This plate is the floor of a camera quadcopter's body: four arms are clamped flat against its underside, and the boards and upper deck stand on it. From the middle of the board stack, with y to the nose, it takes M3 standoff screws at (±14, ±32), (±13.2, 79.5) and (±13.2, -77) mm, and M3 press nuts with 4.2 mm shanks for the arm screws at (±10.5, 5.7), (±23, 14.5), (±8, -9) and (±19.5, -22). Four countersunk M3 board screws, heads 6.72 mm across, come up from below on a 30.5 mm square and must not touch the arms; a transmitter needs M2 screws on a 20 mm square about (0, -53.5). A rear motor lifts with 20 N, 136 mm beyond its arm's outer screw. It flies outdoors, 500 are needed a year, and carbon-fibre sheet is not available.

The arms need a flat seat, and the circuit boards above it need an insulator, so I rout the plate from phenolic laminate in one outline with its holes.

The board screws set the thickness. To stay clear of the arms their heads sink 0.7 mm below the surface, which takes a countersink 8.12 mm across and 2.46 mm deep. A 2 mm sheet would be cut through; 3 mm leaves 0.54 mm of straight hole.

A rear arm's screws are 17.4 mm apart, so 20 N at 136 mm presses the arm against the plate near the outer one with about 20 x 136 / 17.4 + 20 = 176 N. The outline therefore spreads into rounded ears round the outer arm screws, and is about 35 mm wide fore and aft of them. It is 163.8 mm long, just past the end standoffs. The arm holes are 4.2 mm for the press nuts, the other M3 holes 3.2 and the transmitter's 2.2. There is also a 9 x 2.2 mm cross slot near the nose.

CAD program (CadQuery, mm):

```python
"""Bottom plate. Underside up. The stack screws' heads are sunk in it, so that an arm slides out on its own two screws"""

import cadquery as cq

BOTTOM_T = 3
M3_HOLE = 3.2
M2_HOLE = 2.2
M3_HEAD = 6.72  # ISO 10642 M3
HEAD_SUNK = 0.7
M3_SINK = M3_HEAD + 2 * HEAD_SUNK
PRESS_NUT_HOLE = 4.2
END_X, MID_X = 13.2, 14
TAIL_Y, MID_Y, NOSE_Y = -77, 32, 79.5
STANDOFFS = [(s * x, y) for x, y in ((MID_X, MID_Y), (MID_X, -MID_Y), (END_X, NOSE_Y), (END_X, TAIL_Y)) for s in (1, -1)]
STACK = 30.5  # standard 30.5 x 30.5 M3 flight stack
STACK_HOLES = [(sx * STACK / 2, sy * STACK / 2) for sy in (1, -1) for sx in (1, -1)]
FRONT_ARM_HOLES = [(10.5, 5.7), (23, 14.5)]
REAR_ARM_HOLES = [(8, 9), (19.5, 22)]
ARM_HOLES = [(s * x, way * y) for way, holes in ((1, FRONT_ARM_HOLES), (-1, REAR_ARM_HOLES)) for x, y in holes for s in (1, -1)]
BOTTOM_OUTLINE = [(8, -79.3, 2), (10.5, -80.7, 3), (16.8, -80.7, 3.6), (17.7, -34, 8), (25, -23.5, 5), (19.5, -3, 9), (28.5, 12, 5), (26.5, 22, 4), (17.7, 25, 3),
                  (16.8, 83.1, 3.4), (10.5, 83.1, 3), (8, 81, 2)]
CROSS_SLOT = (9, 2.2)
BOTTOM_CROSS_Y = 60
VTX_Y = -53.5
VTX_PITCH = 20  # standard 20 x 20 M2 pattern
VTX_HOLES = [(sx * VTX_PITCH / 2, VTX_Y + sy * VTX_PITCH / 2) for sx in (1, -1) for sy in (1, -1)]


def rounded(corners, thickness):
    """A plate through corners (x, y, radius)."""
    body = cq.Workplane("XY").polyline([c[:2] for c in corners]).close().extrude(thickness)
    for x, y, radius in corners:
        if radius:
            corner = cq.selectors.NearestToPointSelector((x, y, thickness / 2))
            body = body.edges("|Z").edges(corner).fillet(radius)
    return body


def both_sides(half):
    return [*half, *[(-x, y, r) for x, y, r in reversed(half)]]


plate = (
    rounded(both_sides(BOTTOM_OUTLINE), BOTTOM_T)
    .faces(">Z")
    .workplane(origin=(0, 0, BOTTOM_T))
    .pushPoints(STANDOFFS)
    .hole(M3_HOLE)
    .pushPoints(ARM_HOLES)
    .hole(PRESS_NUT_HOLE)
    .pushPoints(VTX_HOLES)
    .hole(M2_HOLE)
    .pushPoints([(0, BOTTOM_CROSS_Y)])
    .slot2D(*CROSS_SLOT)
    .cutThruAll()
    .pushPoints(STACK_HOLES)
    .cskHole(M3_HOLE, M3_SINK, 90)
)

result = plate
```
